A camera slider stands on six of these legs, 1,800 a year. Each turns on an M6 stud 115 mm above the floor and is clamped between a 19 mm washer and a knob hub of 16 mm. At its lower end it takes the M6 bolt of a levelling foot. The foot's ball is 22 mm in diameter, the bolt reaches 40 mm up from the ball's centre, and the first 18 mm of that must stay free for neck and lock nut. The foot must screw in 3 mm from its normal place. The leg may be set 25° from upright with 65 N under the foot.

Upright, the ball's centre is 115 − 11 = 104 mm below the pivot. A 78 mm leg leaves 26 mm to that centre, so the bolt enters by 14 mm. The thread is 18 mm deep, which covers the 3 mm of inward travel, with a 5 mm drill hole running on to 22 mm for the tap.

That end thread settles the thickness: at 9.5 mm, 1.75 mm of metal remains on each side of the M6. Strength isn't critical. At 25° the sideways load is 65 × sin 25° = 27 N, which bends the shank near the hub with about 2.5 N m, or 9 MPa.

The hub is 23 mm across, so washer and knob bear fully. From there the shank tapers from 13.6 to 11 mm, with R8 where it leaves the hub. The leg is milled from 6061-T6, profiled on a carrier and faced; a jig holds it for tapping the end.

The part in FreeCAD (millimetres):

```python
"""Leg."""

import math

import FreeCAD as App
import Part
from FreeCAD import Vector

BREAK = 0.4
PIVOT_HOLE = 6.2
LEG_T, LEG_HUB, LEG_L, LEG_ROOT, LEG_TIP = 9.5, 23, 78, 14, 11
LEG_THREAD, LEG_DRILL = 18, 22


def bore(shape, mouth, d, depth, lead_in=BREAK):
    """A hole with a chamfered mouth, down from the mouth."""
    down = Vector(0, 0, -1)
    shape = shape.cut(Part.makeCylinder(d / 2, depth, mouth, down))
    return shape.cut(Part.makeCone(d / 2 + lead_in, d / 2, lead_in, mouth, down))


def leg_sketch():
    hub, radius = LEG_HUB / 2, 8
    root = Vector(LEG_ROOT / 2, 0, 0)
    tip = Vector(LEG_TIP / 2, -LEG_L, 0)

    # fillet between the side of the shank and the hub
    along = (tip - root).normalize()
    out = Vector(-along.y, along.x, 0)
    offset = root.dot(out) + radius
    center = out * offset + along * math.sqrt((hub + radius) ** 2 - offset ** 2)
    on_shank = center - out * radius
    on_hub = center * (hub / (hub + radius))
    middle = center + (on_shank + on_hub - center * 2).normalize() * radius

    def other(p):
        return Vector(-p.x, p.y, p.z)

    edges = [
        Part.LineSegment(other(tip), tip),
        Part.LineSegment(tip, on_shank),
        Part.Arc(on_shank, middle, on_hub),
        Part.Arc(on_hub, Vector(0, hub, 0), other(on_hub)),
        Part.Arc(other(on_hub), other(middle), other(on_shank)),
        Part.LineSegment(other(on_shank), other(tip)),
    ]
    return Part.Face(Part.Wire([e.toShape() for e in edges]))


leg = leg_sketch().extrude(Vector(0, 0, LEG_T))
leg = bore(leg, Vector(0, 0, LEG_T), PIVOT_HOLE, LEG_T)

end = Vector(0, -LEG_L, LEG_T / 2)
leg = leg.cut(Part.makeCylinder(6 / 2, LEG_THREAD, end, Vector(0, 1, 0)))
leg = leg.cut(Part.makeCylinder(5 / 2, LEG_DRILL, end, Vector(0, 1, 0)))

result = leg
Part.show(result)
```
